Between a sliding steel cone and the tail of a gripper jaw sits this roller, which passes on up to 155 N with little friction for 5 million cycles, greased, in damp air. It turns on a hardened 3 mm needle in a fork 4 mm wide, whose floor lies 4.5 mm from the needle's axis and whose nose stands 3.5 mm from it on the open side. The cone has a half angle of 20°, its surface passes 3.8 mm from the needle's axis, and its radius at the contact grows from 1.1 to 4.2 mm over the stroke; the yearly need is 4,000.

A plain cylinder would meet the round cone at a point, so the rim gets a hollow track. Its radius is 5 mm, just over the cone's own 4.2 / cos 20° = 4.5 mm at the end of the stroke. The two surfaces therefore fit closely there, yet still touch in the middle of the track and not on its edges.

The waist is 7.6 mm across, set by the 3.8 mm distance, and the rim is 8 mm, which clears the fork's floor by 0.5 mm. The width of 3.8 mm leaves 0.2 mm of side play.

I use 100Cr6, turned, hardened and ground all over. The bore is 3.04 mm and runs directly on the greased needle: 155 N over 3 × 3.2 mm, after the chamfers, is 16 MPa. The wall between bore and track is 2.3 mm.

The part in FreeCAD (millimetres):

```python
"""Roller."""

import FreeCAD as App
import Part
from FreeCAD import Vector

EDGE = 0.3  # broken edges and lead-ins
PIN_D = 3
FORK_W = 4
ROLLER_D = 8
ROLLER_W = FORK_W - 0.2
ROLLER_BORE = PIN_D + 0.04  # ground, runs greased on the needle
TRACK_D = 7.6  # the roller's waist
TRACK_R = 5  # hollow, to fit round the cone and spread its load

roller = Part.makeCylinder(ROLLER_D / 2, ROLLER_W, Vector(0, 0, -ROLLER_W / 2))
bore = Part.makeCylinder(ROLLER_BORE / 2, ROLLER_W + 2, Vector(0, 0, -ROLLER_W / 2 - 1))
roller = roller.cut(bore)
rims = [e for e in roller.Edges if isinstance(e.Curve, Part.Circle)]
roller = roller.makeChamfer(EDGE, rims)

# the track for the cone
roller = roller.cut(Part.makeTorus(TRACK_D / 2 + TRACK_R, TRACK_R))

result = roller
Part.show(result)
```
